- Needed: the base of an eight-sided sensor head on top of a mast. It carries everything in the head.
- Datum: mast axis; x to the left, y to the rear.
- Below: the mast's neck, 75 across with a 30 bore, four M5 threads on a 48 circle at 45°.
- Above: a removable cover, 187 × 165 outside with 1.5 walls and 45° corners. A ring inside it has eight M4 threads at (±30, ±72) and (±83, ±22), and reaches 17 inward.
- Gas module, 0.65 kg, on two feet with M4 threads at (±50, 0).
- An M12 membrane vent on the axis lets the mast breathe into the head.
- M16 cable gland at (20, −47). Air-temperature probe with M6 thread at (−8, −45), hanging below.
- The cover has louvres, so spray gets in and must get out.
- The head weighs under 4 kg. 100 a year.

A flat plate does all of this, so it is laser-cut from 3 mm S235 and powder-coated, with no folds. The loads are small. The thickness gives the M6 probe three turns of thread, so it needs no nut inside the head.

The outline is 186 × 164 mm. It lies half a millimetre inside the cover's outer faces, so the walls stand on it and no ledge sticks out to catch water.

The eight cover screws and the two for the gas module come from below. The four neck screws go in from above and are hidden once the cover is on. The vent's 12.2 mm hole opens into the neck's bore.

Four 8 mm drain holes at (±46, ±50) sit near the corners, about 2 mm inside the cover's ring, so that water drains whichever way the robot leans.

The part in build123d (millimetres):

```python
"""Head floor."""

import math
from build123d import *

X, Y, Z = Vector(1, 0, 0), Vector(0, 1, 0), Vector(0, 0, 1)
CLEAR = {3: 3.4, 4: 4.5, 5: 5.5, 6: 6.6, 8: 9, 10: 11, 12: 13.5, 16: 18}


def sin(degrees):
    return math.sin(math.radians(degrees))


def cos(degrees):
    return math.cos(math.radians(degrees))


def ring_of(d, count, start=0, z=0):
    """Points on a bolt circle."""
    return [(d / 2 * cos(start + 360 * k / count), d / 2 * sin(start + 360 * k / count), z) for k in range(count)]


def corners_of(x, y, z=0):
    return [(i * x, j * y, z) for i in (-1, 1) for j in (-1, 1)]


HEAD_X = 92
HEAD_Y = 81
HEAD_CUT = 44
HEAD_SCREWS = [*corners_of(30, 72), *corners_of(83, 22)]
HEAD_GLAND = (20, -47)
HEAD_PROBE = Vector(-8, -45, -3)
HEAD_DRAINS = corners_of(46, 50)  # let out what the louvres let in


def at(point, z=Z, x=None):
    """A place with its z axis along z."""
    z = Vector(z)
    return Plane(Vector(point), Vector(x) if x is not None else X if abs(z.X) < 1e-6 else Y if abs(z.Y) < 1e-6 else Z.cross(z), z).location


def half(*corners):
    """The half section of a turned piece from (diameter, z); a third number chamfers that corner."""
    given, points = [Vector(c[0] / 2, 0, c[1]) for c in corners], []
    for k, (p, corner) in enumerate(zip(given, corners)):
        near = (given[k - 1], given[(k + 1) % len(given)])
        points += [p + (q - p).normalized() * corner[2] for q in near] if len(corner) > 2 else [p]
    return Face(Wire.make_polygon(points))


def bore(points, way, *corners):
    """Cuts a hole of this half section (diameter, depth) in from each point."""
    tool = Solid.revolve(half((0, corners[0][1]), *corners, *([(0, corners[-1][1])] if corners[-1][0] else [])), 360, Axis.Z)
    add([tool.moved(at(p, way)) for p in points], mode=Mode.SUBTRACT)


def drill(points, way, d, depth, sink=0):
    bore(points, way, *([(sink, 0), (d, (sink - d) / 2)] if sink else [(d, 0)]), (d, depth))


def octagon(inset=0, z=0):
    x, y, cut = HEAD_X - inset, HEAD_Y - inset, HEAD_CUT - inset * (2 - math.sqrt(2))
    points = [Vector(-x, cut - y, z), Vector(cut - x, -y, z), Vector(x - cut, -y, z), Vector(x, cut - y, z)]
    return points + [Vector(-p.X, -p.Y, z) for p in points]


def flat_of(points):
    return Face(Wire.make_polygon(points))


GAS_SCREWS = [(s * 50, 0, 0) for s in (-1, 1)]

with BuildPart() as floor:
    extrude(flat_of(octagon(-1)), -3)
    drill([*HEAD_SCREWS, *GAS_SCREWS], -Z, CLEAR[4], 3)
    drill(ring_of(48, 4, 45), -Z, CLEAR[5], 3)
    drill([(*HEAD_GLAND, 0)], -Z, 16.2, 3)
    drill([(0, 0, 0)], -Z, 12.2, 3)
    drill(HEAD_DRAINS, -Z, 8, 3)
    drill([HEAD_PROBE], Z, 6, 3)

result = floor.part
```
